Four links carry a robot mower's cutting deck. Each swings on a short bearing pin that stands out from the link into the frame. Datum: the link's outer face, on the swing axis; in mm outward.
- The link side has an M6 thread on the axis.
- A plastic thrust washer, 12.2 bore, 24 outside and 2.5 thick, lies on the link.
- A flanged plastic bush of 12 bore sits in the frame's rail. It runs from 3.5 to 9.5, where the rail's outer face lies.
- The welded rails vary, so the link needs 1 of end float each way, yet must not come out.
- Load: up to 960 N across the axis.
- Swing of 14.5° each way; damp, no grease.
- It must go in from outside the rail.
- 1600 a year.

The pin goes in from outside after the link is in place, so it is a flanged sleeve held by an M6 screw through its middle. I turn it from 303 stainless bar, which machines freely and gives the dry bush a face that does not rust.

The running diameter is 11.94 mm, 0.06 mm under the bush. The sleeve is 10.5 mm long. Clamped on the link, it puts its flange 1 mm outside the rail, which is the inward float. The outward float is the 1 mm between the thrust washer and the bush. The flange is 20 mm across, so it cannot pull through the bush.

The load acts in the middle of the bush, 6.5 mm from the link: 960 × 6.5 = 6.2 N m. With a 6.2 mm bore the section modulus is 155 mm³, so the stress is 40 MPa.

A 0.3 mm chamfer leads the sleeve into the bush.

The model, in CadQuery:

```python
"""Journal."""

import cadquery as cq

PLATE_T = 5
END_FLOAT, SHIM_T, BUSH_FLANGE = 1, 2.5, 1  # beside each link, between welded plates
PIVOT_D = 12

DECK_JOURNAL_L = PLATE_T + BUSH_FLANGE + 2 * END_FLOAT
JOURNAL_L = DECK_JOURNAL_L + SHIM_T

result = (
    cq.Workplane("XY")
    .circle(PIVOT_D / 2 - 0.03)
    .extrude(JOURNAL_L)
    .faces(">Z")
    .workplane()
    .circle(10)
    .extrude(2.5)
    .faces("<Z")
    .edges()
    .chamfer(0.3)
    .faces(">Z")
    .edges()
    .chamfer(0.5)
    .faces(">Z")
    .workplane()
    .hole(2 * 3.1)
)
```
